Hands work just below a row of pneumatic gates that shoot forward out of a cell sorter's track, and this guard covers them from above, in front and at the ends. Measure x uphill along the track, y up from its floor, and forward from the plate that carries it.

The track's front wall ends 85 forward. The gates reach 163 forward between x = −146.6 and 56.6; the last one's bar reaches x = −154.8, but only to 87 forward. A cylinder and its hanger stand inside, up to y = 25.8 and 175 forward. A probe arm and its lead cross the right end between 95 and about 140 forward. Two end blocks carry the guard: the left one's inner face is at x = −149, the right one's outer face at 67. Both have M3 threads 150 and 175 forward at y = −18. The blocks run from 83 to 186 forward, with their tops at y = 0. A sill between them, its top at y = −38, closes the space under the gates. Sixty a year, in a workshop.

A guard with a top, a front and two ends is one folded sheet. I use 1.2 mm DC01, cut by laser, bent at 1.5 mm inner radius and powder coated, with its edges broken because hands pass there.

It measures 241 × 105 × 59 mm. The top's underside lies at y = 26.8, 1 mm over the hanger. The front's inner face is 188.8 forward, almost 26 mm beyond an open gate. The rear edge stops 0.5 mm short of the track's wall.

The ends differ. The left flange lies inside its block and starts 97 forward, clear of a circuit board. Over the block that would leave a slot 12 mm wide between it and the track's wall. A fingertip fits in, and the last gate runs only 2 mm inside. So above y = 0 this flange runs on to 89 forward, which narrows the slot to 4 mm and still clears the last gate's bar by 2 mm. The right flange lies outside its block and starts only at 142, which leaves the way for the probe arm and its lead. Alone it would also leave an opening about 56 mm wide and 27 mm high over the block. With the arm back, 20 mm stay free between it and the track's wall, so a finger fits in, and the first gate runs only 10 mm inside. So this end has a cap of the same sheet round the arm, closed above, below, in front and at its outer end. It runs from the wall to 142 forward and out to x = 92, which clears the arm's tip, at x = 87, by almost 4 mm. Its floor is at y = 0. In one flat sheet the cap's front and the right flange would overlap, so the cap is a strip of its own, folded to a U and closed in front by a plate, and is welded to the guard before coating. As its floor lies under the arm, the guard slides on from the front, not from above. The front flange is widened at both ends to close the corners. Two 3.4 mm holes in each end meet the M3 screws.

The model, in build123d:

```python
"""Gate cover. Here x runs uphill from the track's zero, y = 0 is the plate's face with forward as -y, and z is up, with 0 on the top's outer face, 28 over the track's floor."""

from build123d import *

SHEET, BEND_R = 1.2, 1.5
ROOM = 67
BACK_T = 8
ROOM_FRONT = BACK_T + ROOM
FRONT_T = 10
FRONT_FACE = ROOM_FRONT + FRONT_T
COVER_SPAN, COVER_TOP, COVER_H, COVER_FACE = (-149, 68.2), 28, 59, 190
COVER_SCREWS = ((150, -18), (175, -18))
CAP_END, CAP_FRONT = 92, 142  # the cap round the probe arm: its outer end, and how far forward it is open inside
CLEAR = {3: 3.4, 4: 4.5, 5: 5.5, 6: 6.6, 8: 9}
XP = (1, 0, 0)
XN = (-1, 0, 0)
YP = (0, 1, 0)
YN = (0, -1, 0)
ZP = (0, 0, 1)
DOWN_FROM = (Align.CENTER, Align.CENTER, Align.MAX)


def spot(origin, z=ZP, x=None):
    """A place whose z axis looks out of a face."""
    return Plane(origin, x_dir=x or (YP if z[0] else XP), z_dir=z).location


def block(x, y, z, mode=Mode.ADD):
    """A box between two values on each axis."""
    with Locations((sum(x) / 2, sum(y) / 2, sum(z) / 2)):
        Box(abs(x[1] - x[0]), abs(y[1] - y[0]), abs(z[1] - z[0]), mode=mode)


def drill(spots, d, depth):
    with Locations(*spots):
        Cylinder(d / 2, depth, align=DOWN_FROM, mode=Mode.SUBTRACT)


def flange(out, reach, span, height, t=SHEET, r=BEND_R, wings=0):
    """A flange bent down from the sheet under z = 0: its outer face lies at reach along out, and it runs over span. Wings widen it to close a corner."""
    along = Vector(abs(out[1]), abs(out[0]), 0)
    plane = Plane(along * span[0], x_dir=out, z_dir=Vector(out).cross(Vector(ZP)))
    with BuildSketch(plane) as bend:
        with Locations((reach - r - t, -r - t)):
            Circle(r + t)
            Circle(r, mode=Mode.SUBTRACT)
            Rectangle(r + t, r + t, align=Align.MIN, mode=Mode.INTERSECT)
        with Locations((reach, -r - t)):
            Rectangle(t, height - r - t, align=Align.MAX)
    extrude(bend.sketch, amount=span[1] - span[0], dir=along)
    if wings:
        across = (sum(out) * (reach - t), sum(out) * reach)
        wide = (span[0] - wings, span[1] + wings)
        block(*((across, wide) if out[0] else (wide, across)), (-height, -r - t - 1))


bend, (left, right) = BEND_R + SHEET, COVER_SPAN
x, front = (left + bend, right - bend), bend - COVER_FACE
with BuildPart() as cover:
    block(x, (front, -FRONT_FACE - 0.5), (-SHEET, 0))
    flange(YN, COVER_FACE, x, COVER_H, wings=bend)
    flange(XN, -left, (front, -FRONT_FACE - 12), COVER_H)
    flange(XN, -left, (-FRONT_FACE - 12, -FRONT_FACE - 4), COVER_TOP)  # over its block it runs on, to keep fingertips out
    flange(XP, right, (front, -CAP_FRONT), COVER_H)
    rear, edge = FRONT_FACE + 0.5, right - SHEET / 2  # the cap is drawn half into the right flange, as welded
    block((right - bend, edge), (0.5 - CAP_FRONT, -rear), (-SHEET, 0))  # the cap's top meets the guard's, just short of the flange's bend
    for inset, mode in ((0, Mode.ADD), (SHEET, Mode.SUBTRACT)):  # the cap is open only to the track's wall and to the gates
        with BuildSketch(Plane.XZ.offset(rear)) as section:
            with Locations((CAP_END - inset, -inset)):
                Rectangle(CAP_END - inset - edge, COVER_TOP + SHEET - 2 * inset, align=Align.MAX)
            fillet(section.vertices().group_by(Axis.X)[-1], bend - inset)
        extrude(section.sketch, amount=CAP_FRONT + SHEET - inset - rear, dir=Vector(YN), mode=mode)
    drill([spot((left, -z, y - COVER_TOP), XN) for z, y in COVER_SCREWS], CLEAR[3], SHEET)
    drill([spot((right, -z, y - COVER_TOP), XP) for z, y in COVER_SCREWS], CLEAR[3], SHEET)

result = cover.part
```
